A hardened, ground steel ball of 25 mm turns in this bearing at the end of a robot's rod, above open food, so no grease is allowed. The rod loads it sideways, square to the axis of its opening, with up to 1150 N at about 0.1 m/s, while a spring holds it on the ball; the ball must lift straight out for service. It sits in an aluminium seat measured from the ball's centre: 31 mm across from 1.5 mm in front to 5 mm behind, then narrowing at 45° to a floor 15 mm behind, with a groove 0.1 mm deep and 2 mm wide that starts 1.5 mm behind. An M5 thread runs through the middle of the floor, for a bolt that pushes a worn cup out. It must stay in the seat when the ball is lifted off, and be replaceable; 1200 a year, plus spares.

Running dry on steel calls for a plastic with low friction, and acetal has that and turns cleanly. I turn the cups from rod, since 1200 a year plus spares doesn't need a mould and the bore holds its size better than a moulded one would.

The ball's seat is 25.06 mm, so the ball has 0.06 mm of play. The cup reaches 1.5 mm past the ball's centre, so the side load can't lever it off; that last stretch is a straight bore, and the ball lifts out freely. The ball curves away from that stretch, so the load spreads only over the half circle behind the centre, 245 mm², which makes 4.7 MPa. At 0.1 m/s that is 0.47 MPa m/s, and plain acetal stands only about 0.1 in long dry running. So the cups take full load at full speed only in short peaks: the robot's heaviest cycle must average under 0.1, which isn't shown yet. If it doesn't, the same cup has to be turned from bearing-grade PEEK, which stands several times as much.

Outside, the cup is 0.02 mm over its seat, and a ramped bead of 0.1 mm snaps into the groove at 0.7% strain. The 45 degree cone leaves about 2 mm of wall at its thinnest. A 4 mm hole at the bottom gives the boring tool its start.

The part in FreeCAD (millimetres):

```python
"""Cup."""

import FreeCAD as App
import Part
from FreeCAD import Vector

BALL_D = 25
CUP_D, CUP_LAND, CUP_PRESS, CUP_PLAY, CUP_RELIEF = 31, 5, 0.02, 0.06, (4, 12.7)
CUP_MOUTH = 1.5             # the cup reaches past the ball's centre, so that the rod's force can't lever it off
CUP_BEAD, BEAD_AT, BEAD_WIDTH, BEAD_RAMP = 0.1, 1.5, 2, 0.8     # it snaps into a groove at 0.7% strain
CUP_DEPTH = 15


def bored(shape, d, depth):
    return shape.cut(Part.makeCylinder(d / 2, depth, Vector(0, 0, -depth)))


def turned(*points):
    """Revolves a profile of (radius, z) about z."""
    profile = Part.makePolygon([Vector(r, 0, z) for r, z in points + points[:1]])
    return Part.Face(profile).revolve(Vector(0, 0, 0), Vector(0, 0, 1), 360)


def cup_profile(d, ramp=0):
    """The cup's outside, which is also its seat: a land with a bead, a 45 degree cone and a floor."""
    r, bead, end = d / 2, CUP_D / 2 + CUP_BEAD, BEAD_AT + BEAD_WIDTH
    return [(r, CUP_MOUTH), (r, -BEAD_AT), (bead, -BEAD_AT - ramp), (bead, ramp - end), (r, -end), (r, -CUP_LAND), (r + CUP_LAND - CUP_DEPTH, -CUP_DEPTH)]


cup = turned((0, CUP_MOUTH), *cup_profile(CUP_D + CUP_PRESS, BEAD_RAMP), (0, -CUP_DEPTH))
cup = cup.cut(Part.makeCylinder((BALL_D + CUP_PLAY) / 2, CUP_MOUTH))
# the lower half of the ball
cup = cup.cut(Part.makeSphere((BALL_D + CUP_PLAY) / 2, Vector(0, 0, 0), Vector(0, 0, 1), -90, 0, 360))
cup = bored(cup, *CUP_RELIEF)

result = cup
Part.show(result)
```
